On top of a robot's hose boom, fitters want a place to tie extra leads. The boom is a steel tube, 30 mm wide and 20 mm high, with a 2 mm wall.

Give them three separate fixing points for nylon cable ties, 4.8 mm wide and 1.2 mm thick, about 20 mm apart along the boom. A tie must thread through by hand and must not be cut by an edge. The leads weigh up to 2 kg and get jerked with about 50 N when the arm moves. Nothing above the boom limits the height, but keep it low so that hoses don't snag.

The boom is painted after it is put together. 300 a year.

A strip of 3 mm plate on edge, welded along the middle of the boom's top, is the simplest answer. It is S235, which welds readily to the tube.

The tab is 60 mm long and 20 mm high. Three Ø8 holes at 20 mm spacing each pass a 4.8 mm tie with room to thread it. They lie 11 mm above the boom, which leaves 7 mm below each hole for the weld and the tie, and 5 mm above. That upper strip has 5 × 3 = 15 mm² of section, so a 50 N jerk hardly loads it.

It is laser-cut flat, with no bends. Tumbling takes the sharpness off the holes and the outline, so the nylon isn't cut, and the corners are rounded to 2 mm. Paint goes on with the boom.

CAD program (FreeCAD, mm):

```python
"""Tie tab, drawn lying flat: x runs along the boom, y up from the boom's top, and z through the plate."""

import FreeCAD as App
import Part
from FreeCAD import Vector


def oblong(x0, x1, y0, y1, r, t):
    plate = Part.makeBox(x1 - x0, y1 - y0, t, Vector(x0, y0, 0))
    corners = [e for e in plate.Edges if e.BoundBox.XLength < 0.01 and e.BoundBox.YLength < 0.01]
    return plate.makeFillet(r, corners)


TAB_T = 3
TIE_TAB = oblong(-30, 30, 0, 20, 2, TAB_T)
TIE_TAB_HOLES = [Part.makeCylinder(8 / 2, TAB_T + 2, Vector(x, 11, -1)) for x in (-20, 0, 20)]

result = TIE_TAB.cut(TIE_TAB_HOLES)
Part.show(result)
```
